- Holds one end of the pivot pin of a wheel rocker on a warehouse robot, 760 kg laden. Two stand upright at each rocker, their inner faces 64 mm apart.
- Datum: the pin's axis, which is horizontal. The pin is 20 mm thick. Its 44 mm flange lies on the outer cheek, with an M5 screw 16 mm to each side of the axis, level with it.
- Below: a steel base plate, 8 mm thick, its top 77 mm under the axis.
- A 10 mm web, 26 mm high, joins the pair at the plate. A 10 mm rib, 62 mm high, backs the inner one.
- Load on a pair: 3.3 kN down, up to four fifths of it on one cheek; 0.6 kN fore and aft; 0.5 kN sideways.
- Both bores must line up in the finished frame.
- Dry, indoors. 800 a year.

The cheek is a flat upright that is welded to the base, so laser-cut S235 suits it. It is 12 mm thick and 52 wide, with a round head of 26 mm radius about the pin.

The sideways push is the hard case, because it bends the plate across its thin direction. Above the web 51 mm stand free. If one cheek took all 0.5 kN, the stress would be 500 x 51 / (52 x 12² / 6) = 20 MPa. The pin presses on its bore with 2600 / (20 x 12) = 11 MPa.

A tab, 24 wide and 6 deep, drops into a slot in the base and places the cheek before welding. Welding still pulls it a little, so the 20 mm bore is reamed in the finished frame, in line with its partner. Cut at its full 20 mm, the bore would leave the reamer nothing to take, so it is cut at 19 mm: it can then stray by 0.5 mm and still come out round. In the frame both bores are drilled out to 19.7 mm in one line, and reamed to 20 mm. The bore's chamfers are cut 1 mm deep, so that 0.5 mm of them is left to lead the pin in. Both M5 threads are in every cheek, though only the outer one of a pair uses them. That keeps all four alike.

The part in CadQuery (millimetres):

```python
"""Cheek, drawn lying flat: the pin's axis is the z axis, and the base plate lies toward -y."""

import cadquery as cq

GROUND_CLEARANCE = 30
SIDES = (1, -1)  # right, left
LEAD_IN = 0.5
PIVOT_Z = 115
PIVOT_D = 20
PIVOT_CUT = 19  # the bore before welding; it is reamed to PIVOT_D in the finished frame
CHEEK_T = 12
CHEEK_R = 26
PIN_SCREW_R = 16
BASE_T = 8
BASE_TOP = GROUND_CLEARANCE + BASE_T
TAB_WIDTH = 24
TAB_DEPTH = 6


def archway(radius, drop):
    """A half circle about the origin on straight legs."""
    return (
        cq.Workplane("XY")
        .moveTo(radius, 0)
        .lineTo(radius, -drop)
        .lineTo(-radius, -drop)
        .lineTo(-radius, 0)
        .threePointArc((0, radius), (radius, 0))
        .close()
    )


def tab(x, y, width=TAB_WIDTH):
    """A tab that enters the base plate."""
    return cq.Workplane("XY").center(x, y - TAB_DEPTH / 2).rect(width, TAB_DEPTH).extrude(CHEEK_T)


PIN_SCREWS = [(s * PIN_SCREW_R, 0) for s in SIDES]
pivot_z = PIVOT_Z

drop = pivot_z - BASE_TOP
cheek = (
    archway(CHEEK_R, drop)
    .extrude(CHEEK_T)
    .union(tab(0, -drop))
    .faces(">Z")
    .workplane(origin=(0, 0, 0))
    .hole(PIVOT_CUT)
    .edges(cq.selectors.RadiusNthSelector(0))
    .chamfer(LEAD_IN + (PIVOT_D - PIVOT_CUT) / 2)  # the reamer leaves LEAD_IN of the chamfers
    .faces(">Z")
    .workplane(origin=(0, 0, 0))
    .pushPoints(PIN_SCREWS)
    .hole(5)
)

result = cheek
```
